- Turns the spline nut that rotates a robot's tool shaft.
- Datum: shaft axis and the seat of the nut's bearing flange.
- Nut: 36 mm diameter, end face 16 mm up, six M3 threads 10 mm deep on a 28 mm circle. A 16 mm shaft slides through it.
- Belt: 3GT, 3 mm pitch, 15 mm wide, centred 17.65 mm up. The driving pulley has 20 teeth and flanges; the nut must turn at a third of its speed.
- Below: screw heads on a 56 mm circle reach 8.2 mm up.
- Around: a 64 mm bore.
- Peak torque 3.8 N m, reversing, at up to 267 rpm. Tool angle depends on it, so it must run true.
- 500 a year.

A third of the speed from 20 teeth means 60 teeth. The pitch radius is 28.6 mm, so 3.8 N m pulls 133 N. I cut the pulley from 6061 toothed stock: no gear cutting, and the lathe grips the teeth while seat and bore are turned in one chucking, which keeps teeth and nut concentric.

The belt's lower edge lies below the nut's end face, so the pulley drops over the nut in a 6.5 mm deep seat. Its lower face is then 9.5 mm up, 1.3 mm clear of the screw heads. At 16.5 mm high it covers the belt with at least 0.6 mm to spare at each edge. It needs no flanges, since the small pulley guides the belt.

The belt's back runs at 59 mm diameter, inside the 64 mm bore. A 17 mm hole clears the shaft, and six M3 screws clamp a 10 mm web.

The model, in build123d:

```python
"""Roll pulley; z = 0 is its lower face, 9.5 mm above the seat of the nut's bearing flange."""

import math
from collections import namedtuple
from build123d import *

DOWN = (Align.CENTER, Align.CENTER, Align.MAX)
LEAD_IN = 0.5
FIT = 0.02
CLEARANCE = {3: 3.4, 4: 4.5, 5: 5.5, 6: 6.6, 8: 9}  # ISO 273 medium
COUNTERBORE = {3: 6, 4: 7.5, 5: 11, 6: 11}  # that for M5 takes a washer
SUNK_HEAD = 2.24  # ISO 10642: head over thread
REAM_STOCK = 0.2
Holes = namedtuple("Holes", "kind face at d depth through pitch step", defaults=(False, 0, 0))


def face(normal, at):
    """A face of a piece, square to an axis; points on it are given as (x, y), (y, z) or (x, z)."""
    return normal, at


def spots(holes):
    """The mouth of each hole, its z pointing out of the piece."""
    (sign, axis), at = holes.face
    normal = Vector(*[float(sign + "1") * (axis == name) for name in "XYZ"])
    return [Plane({"X": (at, u, v), "Y": (u, at, v), "Z": (u, v, at)}[axis], z_dir=normal).location for u, v in holes.at]


def clear(on, at, thread, depth, counterbore=0):
    return Holes("clear", on, at, thread, depth, True, step=counterbore)


def plain(on, at, d, depth, through=True):
    return Holes("plain", on, at, d, depth, through)


def seat(on, at, d, depth, through=False):
    """A bored H7 seat with its lead-in."""
    return Holes("seat", on, at, d, depth, through)


def core_depth(holes):
    return holes.depth + (0 if holes.through else 0.6 if holes.kind == "ream" else 2 * holes.pitch)


def cut(*patterns):
    """Takes patterns of holes out of the piece that is being built."""
    for holes in patterns:
        with Locations(*spots(holes)):
            d = CLEARANCE[holes.d] if holes.kind in ("clear", "sunk") else holes.d
            Cylinder(d / 2, holes.depth, align=DOWN, mode=Mode.SUBTRACT)
            if holes.kind == "tap" and not holes.through:
                Cylinder((d - holes.pitch) / 2, core_depth(holes), align=DOWN, mode=Mode.SUBTRACT)
            if holes.kind == "ream" and not holes.through:
                Cylinder(round(d - REAM_STOCK, 1) / 2, core_depth(holes), align=DOWN, mode=Mode.SUBTRACT)
            if holes.step:
                Cylinder(COUNTERBORE[holes.d] / 2, holes.step, align=DOWN, mode=Mode.SUBTRACT)
            if holes.kind == "sunk":
                head = SUNK_HEAD * holes.d / 2
                Cone(1, head, head - 1, align=DOWN, mode=Mode.SUBTRACT)
            if holes.kind == "seat":
                Cone(d / 2 - LEAD_IN, d / 2 + LEAD_IN, 2 * LEAD_IN, align=DOWN, mode=Mode.SUBTRACT)


def polar(radius, angle, centre=(0, 0)):
    return centre[0] + radius * math.cos(math.radians(angle)), centre[1] + radius * math.sin(math.radians(angle))


def ring(d, count, first=0, centre=(0, 0)):
    return [polar(d / 2, first + k * 360 / count, centre) for k in range(count)]


CENTRE = (0, 0)
Nut = namedtuple("Nut", "d length circle")
SPLINE_NUT = Nut(36, 50, 28)
BELT_PITCH = 3
BELT_LAND = 0.38
Form = namedtuple("Form", "name depth root_r flank tip_r tooth")  # a pulley's groove; tooth is the belt's, which is not drawn here
GT_3 = Form("3GT", 1.14, 0.85, 9, 0.25, [(0.2, 1.08), (0.6, 0.85), (0.83, 0.42), (0.92, 0)])  # good for 20 N a mm of width
Belt = namedtuple("Belt", "form width teeth nut_teeth motor_teeth hub_l")
ROLL_BELT = Belt(GT_3, 15, 85, 60, 20, 6)
PULLEY_BORE = 17
ROLL_PULLEY_H = 16.5
ROLL_PULLEY_SUNK = 6.5
ROLL_PULLEY_SEAT = seat(face("-Z", 0), [CENTRE], SPLINE_NUT.d + FIT, ROLL_PULLEY_SUNK)
ROLL_PULLEY_HOLES = clear(face("+Z", ROLL_PULLEY_H), ring(SPLINE_NUT.circle, 6), 3, ROLL_PULLEY_H - ROLL_PULLEY_SUNK)


def pitch_radius(teeth):
    return teeth * BELT_PITCH / (2 * math.pi)


def tip_diameter(teeth):
    return 2 * (pitch_radius(teeth) - BELT_LAND)


def toothed_section(form, teeth):
    """The section of pulley stock."""
    tip = tip_diameter(teeth) / 2
    root = (tip - form.depth + form.root_r, 0)
    foot = polar(form.root_r, 90 + form.flank, root)
    mouth = polar(form.depth, form.flank, foot)
    with BuildSketch() as groove:
        with BuildLine():
            Polyline(foot, mouth, (mouth[0], -mouth[1]), (foot[0], -foot[1]))
            ThreePointArc((foot[0], -foot[1]), (tip - form.depth, 0), foot)
        make_face()
    with BuildSketch() as section:
        Circle(tip)
        with PolarLocations(0, teeth):
            add(groove.sketch, mode=Mode.SUBTRACT)
        fillet([v for v in section.vertices() if math.hypot(v.X, v.Y) > tip - 0.01], form.tip_r)
    return section.sketch


with BuildPart() as pulley:
    extrude(toothed_section(ROLL_BELT.form, ROLL_BELT.nut_teeth), ROLL_PULLEY_H, dir=(0, 0, 1))
    cut(ROLL_PULLEY_SEAT, plain(face("-Z", 0), [CENTRE], PULLEY_BORE, ROLL_PULLEY_H))
    cut(ROLL_PULLEY_HOLES)

result = pulley.part
```
